- Carries the glass globe and wire guard of a flameproof lamp; comes off with them at each bulb change.
- Datum: top face, z = 0.
- Glass: lip Ø172 from z = -6.5 to -15.5, body Ø154 below. It needs 1.5 mm of cement round the lip, a 1.5 mm gasket under it, and 3 mm of gasket round the body.
- Retainer on top: Ø220, spigot Ø174.85 × 5; four M5 screws on Ø198 at 45°, entering 10.2 mm.
- Four M8 screws from above on Ø200 at 0° and 90°, entering 12.2 mm, or 13 mm without washers.
- Guard below: four M4 studs, 6 mm screwed in, at radius 101 and 4.5 mm to one side of each M8 axis; on them eyes of 3.5 mm wire, Ø12.5 outside, that bear on the ring, then washers Ø12.
- Explosion of 10 bar: 21 kN on the M8 screws, 15.4 kN of it through the glass lip.
- Gap at the retainer at most 0.2 mm. Salt air. 1,500 a year.

The ring turns the push on the glass into pull on four screws. Its pocket is 175 mm across and 17 mm deep. A shoulder 5.5 mm thick remains below, with a 160 mm bore that keeps metal 3 mm from the glass.

The lip's load falls about 4.5 mm inside the shoulder's root: 15,400 / (2π × 83) = 29.5 N/mm, and 6 × 29.5 × 4.5 / 5.5² = 26 MPa. T6-treated A356 yields at about 185 MPa.

The ring is 22.5 mm deep so that the M8 threads can be 14.5 mm deep and still end in metal. Blind holes leave no way out for flame, and a screw without its washer does not bottom.

Four 4 mm bosses underneath give the guard's wire eyes flat feet and the stud threads more depth. They run out to the rim and have 6° draft, so the ring leaves a gravity die cleanly. It is then turned from both sides, drilled and tapped.

The model, in CadQuery:

```python
"""Globe ring."""

from math import radians, tan
import cadquery as cq

PITCH = {4: 0.7, 5: 0.8, 6: 1, 8: 1.25, 16: 1.5, 20: 1.5}
TAP_DRILL = {4: 3.3, 5: 4.2, 6: 5, 8: 6.8, 16: 14.5, 20: 18.5}
EDGE = 0.5  # chamfer on turned edges
RING_D = 220
BOLT_CIRCLE = 200
RETAINER_CIRCLE = 198
RING_H, BOSS_D, BOSS_H, BOSS_DRAFT = 22.5, 12.5, 4, 6
RING_BORE = 160
POCKET_D = 175
POCKET_H = 17
BOLT_TAP = 14.5
RETAINER_TAP = 11.6
STUD_TAP = 7.2
STUD_R = 101
EYE_R = 4.5


def turned(*points):
    """A body of revolution about z from its half section (r, z)."""
    return cq.Workplane("XZ").polyline(points).close().revolve(360, (0, 0, 0), (0, 1, 0))


def drill_depth(d, thread):
    """Full-diameter depth of the hole under a blind thread."""
    return round(thread + 1.5 * PITCH[d] + 0.1, 1)


def tapped(d, thread):
    """A blind tapped hole, going down from z = 0."""
    r, deep = TAP_DRILL[d] / 2, drill_depth(d, thread)
    return turned((0, 0), (d / 2, 0), (d / 2, -thread), (r, -thread), (r, -deep), (0, -deep - r * tan(radians(20))))


def ring_boss(end):
    """A foot of the guard, under the globe ring; it runs out to its rim."""
    x, y, z = STUD_R + BOSS_D / 2, EYE_R, -RING_H
    boss = cq.Workplane("XY", origin=(x, y, z)).slot2D(2 * BOSS_D, BOSS_D).extrude(-BOSS_H, taper=BOSS_DRAFT)
    root = cq.selectors.BoxSelector((x - 13, y - 8, z - 0.1), (x + 13, y + 8, z + 0.1))
    return (
        cq.Workplane("XY", origin=(x, y, z))
        .rect(40, 30)
        .extrude(1)
        .union(boss)
        .edges(root)
        .fillet(1.5)
        .intersect(cq.Workplane("XY", origin=(0, 0, -1.5 * RING_H)).circle(end).extrude(RING_H))
    )


rim, bore, pocket = RING_D / 2, RING_BORE / 2, POCKET_D / 2
globe_ring = turned(
    (pocket, -POCKET_H),
    (pocket, -EDGE),
    (pocket + EDGE, 0),
    (rim - EDGE, 0),
    (rim, -EDGE),
    (rim, EDGE - RING_H),
    (rim - EDGE, -RING_H),
    (bore, -RING_H),
    (bore, -POCKET_H),
)

boss = ring_boss(rim - EDGE)
bolt = tapped(8, BOLT_TAP).translate((BOLT_CIRCLE / 2, 0, 0))
screw = tapped(5, RETAINER_TAP).translate((RETAINER_CIRCLE / 2, 0, 0))
stud = tapped(4, STUD_TAP).rotate((0, 0, 0), (1, 0, 0), 180).translate((STUD_R, EYE_R, -RING_H - BOSS_H))

for angle in (0, 90, 180, 270):
    globe_ring = (
        globe_ring.union(boss.rotate((0, 0, 0), (0, 0, 1), angle))
        .cut(bolt.rotate((0, 0, 0), (0, 0, 1), angle))
        .cut(screw.rotate((0, 0, 0), (0, 0, 1), angle + 45))
        .cut(stud.rotate((0, 0, 0), (0, 0, 1), angle))
    )

result = globe_ring
```
